- Four of these seat a welded carriage plate, 19 mm thick, on its four linear guide blocks. The block tops must meet faces that lie in one plane.
- Block, from its centre: 92 mm along the rail, or 100 with its wipers, and 60 mm across. It has four M8 threads, 11 mm deep, 20 mm out each way.
- The screws are M8 x 40, put in from the top of the carriage plate.
- An oil line 4 mm in diameter comes down to the middle of each block.
- Load on each: up to about 1.5 kN at rest; about 10 kN up or down if the carriage hits its end stops.
- Welding pulls the plate out of true, and the whole plate is too large to finish economically.
- 160 a year.

Truing a whole plate for four small contacts is wasted work. Raised pads are welded on, and only their faces are ground afterwards, in one setting.

Each pad is 110 x 64 mm, a little larger than the block with its wipers, so the block is supported over its full top. It is cut from 12.7 mm S235, and 12.25 mm remains after grinding. The screw then passes 19.05 + 12.25 = 31.3 mm of steel and enters the block by 8.7 mm of its 11 mm thread.

Four 9 mm holes clear the M8 screws. In a crash the net pull is near 9 kN, or little more than 2 kN a screw. A 13 mm hole in the middle lets the oil line through with room to spare.

Laser cutting makes the blank with all its holes.

The part in CadQuery (millimetres):

```python
"""Block pad."""

import cadquery as cq

T13 = 12.7
CLEAR = {3: 3.4, 4: 4.5, 5: 5.5, 6: 6.6, 8: 9, 10: 11, 16: 17.5}  # ISO 273
SEAT_STOCK = 0.45
SEAT_T = T13 - SEAT_STOCK
BLOCKS = {30: (60, 42, 92, 6, 40, 40, 8, 11), 25: (70, 36, 78, 5.5, 57, 45, 8, 12), 20: (44, 30, 88, 4.6, 32, 50, 5, 8)}
BLOCK_PAD = (110, 64)
OIL_WAY = 13


def make_block_pad():
    return (
        cq.Workplane("XY")
        .rect(*BLOCK_PAD)
        .extrude(SEAT_T)
        .faces(">Z")
        .workplane(origin=(0, 0, SEAT_T))
        .hole(OIL_WAY)
        .rarray(BLOCKS[30][5], BLOCKS[30][4], 2, 2)
        .hole(CLEAR[8])
    )


result = make_block_pad()
```
